This tank holds 10 L of crop spray under a drone and carries its battery and pump. Datum: ground below the drone's centre; x forward, z up, mm.

- Attachments use M4 inserts, 7 mm outside and 10 long, which must not pierce the wet wall:
  - leg clamps, from below: (±76, ±147), z 252
  - battery tray, 220 x 178: (-127, ±62), (79, ±62), z 295; the battery leaves rearward
  - pump: (-175, ±38), (-145, ±38), z 215
  - radar: (252, ±22), z 222
  - meter: (48, -13), (48, 33), z 145
  - level sensor: (-42, 26), (-8, 26), z 145
  - hose tees: (161, -1), z 215; (133, 109), (111, -109), z 316
- Threaded plastic necks, joined for good: filler, 86 mm pilot, at (254, 0), z 333; outlet, 22 mm, at (-30, -18), z 145.
- Legs leave y ±156 at z 316, widening downward.
- Drains fully; 3 g landings.
- 300 a year.

A closed, seamless shape at 300 a year points to rotomoulding. HDPE stands up to farm chemicals, and necks of the same plastic can be welded on. The wall is 3 mm, and the main corners are rounded by 16 mm so that powder flows evenly and they rinse clean.

The main body is 400 x 270 mm, clear of the legs. A tapered sump drops from z 215 to 145, to the outlet. Level floors wouldn't drain fully, and tilting the drone couldn't mend that: the outlet lies 30 mm from the end of the sump's floor and 18 mm from its side, and spray would gather in the corner beyond it. So every wet floor, those of the tower and ears too, falls by 3° toward the outlet, save a level land 34 mm wide for the weld round its neck. Where the falls meet the corner rounds they leave edges of 110° or more, blunt enough to rinse.

The falls lift the floors above the listed heights, so I ask the designers of the units below for 3° wedges that fill the gap. At the screws these are 1.7 and 3.2 mm thick for the pump, 3.2 mm for the meter, 2.8 mm for the radar and 2.5 mm for the front hose tee. The tee's screw must be 4 mm longer, the others 2 mm. The leg clamps need no wedge: I ask their designer to mill their seats to the same 3°, 0.5 mm higher at the screw. The level sensor goes without one too: it reads through the wall and must lie flat on it, so it sits 1.4 mm above its listed height, which its soft lead allows.
 A tower 110 mm across lifts the filler ahead of the body. In the back lies a well, its flat floor 182 mm wide and open to the rear, for the battery tray. I estimate 11.4 L to the brim, to be checked by filling.

Four ears reach out to the leg clamps. Every insert has a blind pocket, 5.2 mm across and 12 mm deep, cored by a pin in the mould. The wall follows round it, so no screw hole opens into the liquid.

The openings of 86 and 22 mm are cut after moulding.

The model, in build123d:

```python
"""Tank."""

from functools import cache
from build123d import *

LEG_X = 76
TANK_WALL, TANK_ROUND, TANK_BLEND = 3, 16, 4
TANK_L, TANK_W = 400, 270
TANK_TOP_Z, TANK_PARTING_Z, TANK_CHIN_Z, SUMP_Z = 316, 264, 215, 145
SUMP_TOP, SUMP_FLOOR = (100, 112), (60, 36)  # half sizes before rounding
WELL_Z, WELL_W, WELL_FRONT = 295, 182, 88
TOWER_X, TOWER_D, TOWER_BACK, TOWER_Z = 254, 110, 205, (222, 333)
NECK_HOLE, OUTLET_HOLE = 86, 22  # pilots of the spin-welded necks
EAR_Z, EAR_TOP_Z, EAR_Y, EAR_L, EAR_SCREW_Y = 252, 284, 159, 44, 147
OUTLET = (-30, -18)
WELD_LAND = 17  # half width of the level land round the outlet
FALL = 0.0524  # the wet floors rise by this much a millimetre: 3 degrees
FALLS = (  # where each wet floor starts to rise, clear of the blends, and its way uphill
    ((OUTLET[0] + WELD_LAND, 0, SUMP_Z), (1, 0)), ((OUTLET[0] - WELD_LAND, 0, SUMP_Z), (-1, 0)), ((0, OUTLET[1] + WELD_LAND, SUMP_Z), (0, 1)),
    ((113, 0, TANK_CHIN_Z), (1, 0)), ((-113, 0, TANK_CHIN_Z), (-1, 0)), ((199, 0, TOWER_Z[0]), (1, 0)),
    ((0, 137, EAR_Z), (0, 1)), ((0, -137, EAR_Z), (0, -1)))
INSERT_L = 10
INSERT_HOLE = 5.2
PUMP_X = -160
PUMP_SCREWS = [(x, y) for x in (-15, 15) for y in (-38, 38)]
METER = (48, 10)
METER_SCREW = 23
UNION_HOLE = 11
UNION_FRONT, UNION_SIDE = (172, METER[1]), (122, 98)
RADAR_X = 252
RADAR_SCREW = 22
GAUGE_AT = (-25, 26)
GAUGE_SCREW = 17
BATTERY_X = -24
TRAY_SCREWS = [(x, y) for x in (-103, 103) for y in (-62, 62)]
UP = (Align.CENTER, Align.CENTER, Align.MIN)
CUT = Mode.SUBTRACT
QUARTERS = ((1, 1), (-1, 1), (-1, -1), (1, -1))


def rod(d, start, end, mode=Mode.ADD):
    """A cylinder between two points."""
    way = Vector(end) - Vector(start)
    with Locations(Plane(start, z_dir=way)):
        Cylinder(d / 2, way.length, align=UP, mode=mode)


def span(size):
    return -size / 2, size / 2


def rounded_hull(points, radius):
    """The convex body round some corners, grown by a radius."""
    with BuildPart() as hull:
        ConvexPolyhedron(points)
        offset(amount=radius, kind=Kind.ARC)
    return hull.part


def blend(builder, radius):
    """Rounds the seam that the last feature left."""
    fillet(sorted(builder.edges(Select.NEW), key=lambda edge: [round(v, 2) for v in edge.center()]), radius)


def fourfold(points):
    return sorted({(i * x, j * y, z) for x, y, z in points for i, j in QUARTERS})


DOWN = Rot(180, 0, 0)
UNIONS = [Pos(*UNION_FRONT, TANK_CHIN_Z) * Rot(0, 0, -90) * DOWN,  # the hose tees' own frames: in each, the tee's run lies along x and its branch along y
          Pos(UNION_SIDE[0], UNION_SIDE[1], TANK_TOP_Z), Pos(UNION_SIDE[0], -UNION_SIDE[1], TANK_TOP_Z) * Rot(0, 0, 180)]
TANK_SEATS = {  # places of the inserts, at the listed heights; z points out of the tank
    "ear": [Pos(i * LEG_X, j * EAR_SCREW_Y, EAR_Z) * DOWN for i, j in QUARTERS],
    "tray": [Pos(BATTERY_X + x, y, WELL_Z) for x, y in TRAY_SCREWS],
    "pump": [Pos(PUMP_X + x, y, TANK_CHIN_Z) * DOWN for x, y in PUMP_SCREWS],
    "meter": [Pos(METER[0], METER[1] + y, SUMP_Z) * DOWN for y in span(2 * METER_SCREW)],
    "radar": [Pos(RADAR_X, y, TOWER_Z[0]) * DOWN for y in span(2 * RADAR_SCREW)],
    "gauge": [Pos(GAUGE_AT[0] + x, GAUGE_AT[1], SUMP_Z) * DOWN for x in span(2 * GAUGE_SCREW)],
    "union": [union * Pos(UNION_HOLE, UNION_HOLE) for union in UNIONS]}

def on_floor(seat):
    """Lifts an insert's mouth from its listed height to the falling floor."""
    x, y, z = seat.position
    return Pos(0, 0, FALL * max([0, *[(x - a) * i + (y - b) * j for (a, b, c), (i, j) in FALLS if abs(z - c) < 1]])) * seat


INSERT_SEATS = [on_floor(seat) for seats in TANK_SEATS.values() for seat in seats]


@cache
def tank_body(inset):
    """The tank's outside, or the room that lies inset within it."""
    r, lean = TANK_ROUND, 1.5
    x, y = TANK_L / 2 - r, TANK_W / 2 - r
    with BuildPart() as tower:
        with BuildSketch(Plane.XY.offset(TANK_PARTING_Z)) as plan:
            SlotCenterPoint(((TOWER_X + TOWER_BACK) / 2, 0), (TOWER_X, 0), TOWER_D - 2 * inset)
        extrude(amount=TOWER_Z[1] - TANK_PARTING_Z - inset, taper=1)
        extrude(plan.sketch, TOWER_Z[0] - TANK_PARTING_Z + inset, taper=20)
        fillet(tower.edges().filter_by_position(Axis.Z, TANK_PARTING_Z - 0.1, TANK_PARTING_Z + 0.1), 40 - inset)
        fillet(tower.faces().sort_by(Axis.Z)[-1].edges(), 5 - inset)
        fillet(tower.faces().sort_by(Axis.Z)[0].edges(), 10 - inset)
    with BuildPart() as tank:
        add(rounded_hull(fourfold([(x - lean, y - lean, TANK_CHIN_Z + r), (x, y, TANK_PARTING_Z), (x - lean, y - lean, TANK_TOP_Z - r)]), r - inset))
        add(rounded_hull(fourfold([(*SUMP_TOP, TANK_CHIN_Z + r), (*SUMP_FLOOR, SUMP_Z + r)]), r - inset))
        blend(tank, TANK_BLEND + inset)
        well = [(x, j * (WELL_W / 2 + flare), WELL_Z + 6 + rise) for rise, flare in ((0, 0), (40, 20)) for x in (-TANK_L, WELL_FRONT + flare) for j in (1, -1)]
        add(rounded_hull(well, 6 + inset), mode=CUT)
        blend(tank, 6 - inset)
        add(tower.part)
        blend(tank, TANK_BLEND + inset)
        for i, j in QUARTERS:
            ear = [(i * LEG_X + k * (EAR_L / 2 - 6 - back), j * y, z) for z, back in ((EAR_Z + 6, 0.3), (TANK_PARTING_Z, 0), (EAR_TOP_Z - 6, 4))
                   for y in (TANK_W / 2 - 15, EAR_Y - 6 - back) for k in (1, -1)]
            add(rounded_hull(ear, 6 - inset))
            blend(tank, 1 + inset)
        for (a, b, c), (i, j) in FALLS:  # each cut starts 1 mm downhill, just below the level floor
            with Locations(Plane((a, b, c + inset), x_dir=(i, j, FALL), z_dir=(-i * FALL, -j * FALL, 1)).location * Pos(-1, 0)):
                Box(130, TANK_L, 10, align=(Align.MIN, Align.CENTER, Align.MAX), mode=CUT)
        with BuildPart(mode=Mode.PRIVATE) as pocket:
            rod(INSERT_HOLE + 2 * inset, (0, 0, 1), (0, 0, -INSERT_L - 2 - inset))  # starts outside, to open the whole mouth in a falling floor
            if inset:
                fillet(pocket.edges().sort_by(Axis.Z)[0], inset)
        with Locations(*INSERT_SEATS):
            add(pocket.part, mode=CUT)
    return tank.part


with BuildPart() as tank:
    add(tank_body(0))
    add(tank_body(TANK_WALL), mode=CUT)
    rod(NECK_HOLE, (TOWER_X, 0, TOWER_Z[1] - 4), (TOWER_X, 0, TOWER_Z[1] + 1), CUT)
    rod(OUTLET_HOLE, (*OUTLET, SUMP_Z - 1), (*OUTLET, SUMP_Z + 4), CUT)

result = tank.part
```
